Six short uprights hold the outer sheets off the hot tank of a wash cabinet. I want one part for all six places, 240 a year.

Each stands on the plinth, 120 above the floor. At the front the sill's underside is at 548 and limits the height. The gap between tank wall and outer sheet is 25, and foam 24 thick fills the rest of it. Two uprights stand at the front corners, two outside the tank's side walls at the rear, and two behind the rear wall.

The outer sheets are 0.8 thick and fixed by 4.2 × 13 tapping screws. Side sheets have their screws 180 and 490 above the floor; front and rear panels have theirs at 200 and 470. A front corner takes both kinds, on adjoining faces. Allow 100 N a screw. The tank is at 60 °C, detergent may seep in, and the sheets must stay below 50 °C.

Square tube fits this job directly: 25 × 25 fills the gap between tank and sheet, and any face can take a screw. The wall is 1.5, so only two thin webs lead heat from the tank to the sheet, though the sheet over a rib still has to be tested against the 50 °C limit. The tube is stainless 304, which stands the detergent and welds to the tank.

It is sawn to 428, from the plinth to the underside of the sill. The rear places have no sill, but the same length covers their screws.

Two rows of 3.2 mm pilot holes go right through, one each way. From the foot they lie at 60 and 370 for the side sheets, and at 80 and 350 for the front and rear panels. The 20 mm between the rows keeps the screws at a front corner apart. With both rows in every piece, there are no handed versions. But each piece has a right way up: from the head the holes lie at 58 and 78, so a rib welded in upside down has them all 2 mm too low for the screws. A fifth hole, 20 from the foot, therefore marks that end. It is drilled with the same 3.2 mm bit, through the two faces that look to the cabinet's sides, so it also keeps a rib from being welded in a quarter turn round, with its holes 20 mm out.

The model, in FreeCAD:

```python
"""Tank rib. Its foot is z = 0, on the plinth 120 above the floor; x runs from the cabinet's front to its back."""

import FreeCAD as App
import Part
from FreeCAD import Vector

X, Y = Vector(1, 0, 0), Vector(0, 1, 0)
PILOT = 3.2
PLINTH_Z = 120
SILL_Z = 648
SILL_H = 100
RIB = 25
PANEL_Z = SILL_Z - SILL_H
TANK_SCREW_Z, FRONT_SCREW_Z = (180, 490), (200, 470)
FOOT_MARK = 20  # from the foot to the hole that marks it


def holes(shape, d, spots, way, reach=70):
    """Holes that reach so far to each side of their spots."""
    return shape.cut([Part.makeCylinder(d / 2, 2 * reach, spot - way * reach, way) for spot in spots])


def rounded_bar(w, h, r, length):
    """Solid bar along z from 0, w along x, with rounded long edges."""
    bar = Part.makeBox(w, h, length, Vector(-w / 2, -h / 2, 0))
    long_edges = [e for e in bar.Edges if abs(e.tangentAt(e.FirstParameter).z) > 0.999]
    return bar.makeFillet(r, long_edges)


def box_tube(w, h, wall, length):
    """Hollow section along z from 0, w along x."""
    outer = rounded_bar(w, h, 1.5 * wall, length)
    inner = rounded_bar(w - 2 * wall, h - 2 * wall, 0.5 * wall, length)
    return outer.cut(inner)


rib = box_tube(RIB, RIB, 1.5, PANEL_Z - PLINTH_Z)
rib = holes(rib, PILOT, [Vector(0, 0, z - PLINTH_Z) for z in TANK_SCREW_Z], Y)
rib = holes(rib, PILOT, [Vector(0, 0, z - PLINTH_Z) for z in FRONT_SCREW_Z], X)
rib = holes(rib, PILOT, [Vector(0, 0, FOOT_MARK)], Y)  # takes no screw; it looks to the cabinet's sides

result = rib
Part.show(result)
```
